- Coloured outer skin of a wooden marching drum shell, 125 mm in radius and 178 mm high. White first, other colours in batches of 200; 6,000 a year.
- The shell's edges are rounded at 2 mm, and the lower one dips by 1.5 mm in two places. The shell's girth varies a little.
- A head ring of 127 mm inside radius passes over each end and must not touch. Nor must the head's film, which runs straight from the rounded edge to the ring. It meets the ring at 127.8 mm radius, 9.8 mm below the edge on a new head and 14.8 mm on a worn one.
- Fittings need these holes (angle round the drum; height from mid-shell):
  - 7.5 mm: 30, 90, 150, 210, 270 and 330°; ±8 mm
  - 4.5 mm: 166.8 and 193.2° at -45; -11.5 and 22.5° at -21; 45 and 75° at +8 and +54
  - 9.2 mm: 120° at 0
  - 1.6 mm: 230.2 and 249.8° at -2.5
- The fittings at 30°, 90° and so on are 19 mm wide; the one at 120° is 15 mm across.
- Outdoor use, rain and sun.

The skin has to change colour cheaply and stay under the head rings. I use 0.5 mm PVC sheet, glued on, which brings the radius to 125.5 mm and leaves 1.5 mm to the ring. It is cut on a steel-rule die, because a laser would release hydrogen chloride from PVC.

At 162 mm high it stops 8 mm short of each edge, clear of the rounding and the dips.

A butt joint would show a gap whenever a shell came out large. The sheet is therefore cut long, about 802 mm, and its end is glued down over its beginning. The lap takes up the variation in girth. It covers 7 degrees, about 15 mm, from 103 to 110°, between the fittings at 90° and 120°. There the radius grows to 126.05 mm, which still leaves 0.95 mm to the ring.

The lap sets the skin's height, because the film comes closer as a head wears. If the skin stopped only 5 mm short of each edge, a new film would pass its ends at a radius of 126.15 mm, only 0.1 mm outside the lap; a worn one would pass at 125.7 mm, and the lap's corners would stand nearly 0.4 mm into it. At 8 mm from the edge the worn film runs at 126.3 mm and clears the lap by about 0.3 mm.

The holes are drilled through wrap and shell together, so they always line up.

The model, in OpenSCAD:

```openscad
// Wrap. Its end leaves the shell on a tangent and is glued down over its beginning; the lap takes up the shell's tolerance.

$fn = 96;
STEP = 1;  // degrees to a facet of the wrap

LUGS_AT = [30:60:330];
BUTT_AT = 180;
BADGE_AT = 240;
CLIP_AT = 60;
VENT_AT = 120;
HEIGHT = 196;
MID = HEIGHT / 2;
SHELL_R = 125;
SHELL_T = 6;
WRAP_T = 0.5;
WRAP_H = 162;  // low enough for the lap to clear a worn head's film
// a glued lap of 7 degrees beside a rear lug
SEAM_AT = 103;
SEAM_LAP = 7;
SEAM_GLUE = 0.05;
SEAM_BEND = 20;
WRAP_MID = SHELL_R + WRAP_T / 2;
LAP_MID = SHELL_R + 1.5 * WRAP_T + SEAM_GLUE;
RAMP = acos((WRAP_MID - SEAM_BEND) / (LAP_MID - SEAM_BEND));
WRAP_R = SHELL_R + WRAP_T;
M4_CLEAR = 4.5;
BOSS_Y = 8;
BOSS_HOLE = 7.5;
BADGE_PILOT = 1.6;
BADGE_Z = 95.5;
BADGE_SCREW_AT = 9.8;
VENT_HOLE = 9.2;
BEND_R = 2;
BUTT_Z = 59;
BUTT_STANCE = [[-18.5, -13.2, 7], [18.5, 13.2, 7]];
BUTT_SCREW_Y = -6;
CLIP_Z = 129;
CLIP_SCREW_Y = 23;
CLIP_SCREW_AT = 15;
BLADE_W = 40;
CLIP_STANCE = [for (s = [-1, 1]) [s * (BLADE_W / 2 + BEND_R), s * CLIP_SCREW_AT, 8.5]];
PIVOT_Z = 70;
BASE_STANCE = [[-14, -11.5, 9], [39, 22.5, 8.5]];
BASE_Y = 7;

// The point at a radius and an angle about (x, 0).
function polar(r, angle, x = 0) = [x + r * cos(angle), r * sin(angle)];

// The points of an arc about (x, 0), both ends included.
function arc(r, from, to, x = 0) =
    let (n = ceil(abs(to - from) / STEP))
    [for (i = [0:n]) polar(r, from + (to - from) * i / n, x)];

// The place of a fitting on the wrap.
module wall(angle, z) {
    rotate([0, 0, angle])
        translate([WRAP_R, 0, z])
            rotate([0, 90, 0])
                children();
}

BOLTS = concat(
    [for (s = BUTT_STANCE) [BUTT_AT + s[1], BUTT_Z + BUTT_SCREW_Y]],
    [for (s = BASE_STANCE) [s[1], PIVOT_Z + BASE_Y]],
    [for (s = CLIP_STANCE, y = [-CLIP_SCREW_Y, CLIP_SCREW_Y]) [CLIP_AT + s[1], CLIP_Z + y]]
);
BOSSES = [for (a = LUGS_AT, y = [-BOSS_Y, BOSS_Y]) [a, MID + y]];
BADGE_SCREWS = [for (a = [-BADGE_SCREW_AT, BADGE_SCREW_AT]) [BADGE_AT + a, BADGE_Z]];
WALL_HOLES = concat(
    [for (p = BOLTS) [p[0], p[1], M4_CLEAR]],
    [for (p = BOSSES) [p[0], p[1], BOSS_HOLE]],
    [for (p = BADGE_SCREWS) [p[0], p[1], BADGE_PILOT]],
    [[VENT_AT, MID, VENT_HOLE]]
);

half = WRAP_T / 2;
turn_in = WRAP_MID - half;
turn_out = WRAP_MID + half;
lap_in = LAP_MID - half;
lap_out = LAP_MID + half;
bend_in = SEAM_BEND - half;
bend_out = SEAM_BEND + half;
bend_x = LAP_MID - SEAM_BEND;

module profile() {
    polygon(concat(
        // the inner side, from the beginning to the end of the lap
        arc(turn_in, 0, 360 - RAMP),
        arc(bend_in, -RAMP, 0, bend_x),
        arc(lap_in, STEP, SEAM_LAP),
        // the outer side, back to the beginning
        arc(lap_out, SEAM_LAP, STEP),
        arc(bend_out, 0, -RAMP, bend_x),
        arc(turn_out, 360 - RAMP, 0)
    ));
}

module wrap() {
    difference() {
        rotate([0, 0, SEAM_AT])
            linear_extrude(height = WRAP_H, center = true, convexity = 6)
                profile();
        for (hole = WALL_HOLES)
            wall(hole[0], hole[1] - MID)
                cylinder(h = SHELL_T, d = hole[2], center = true);
    }
}

wrap();
```
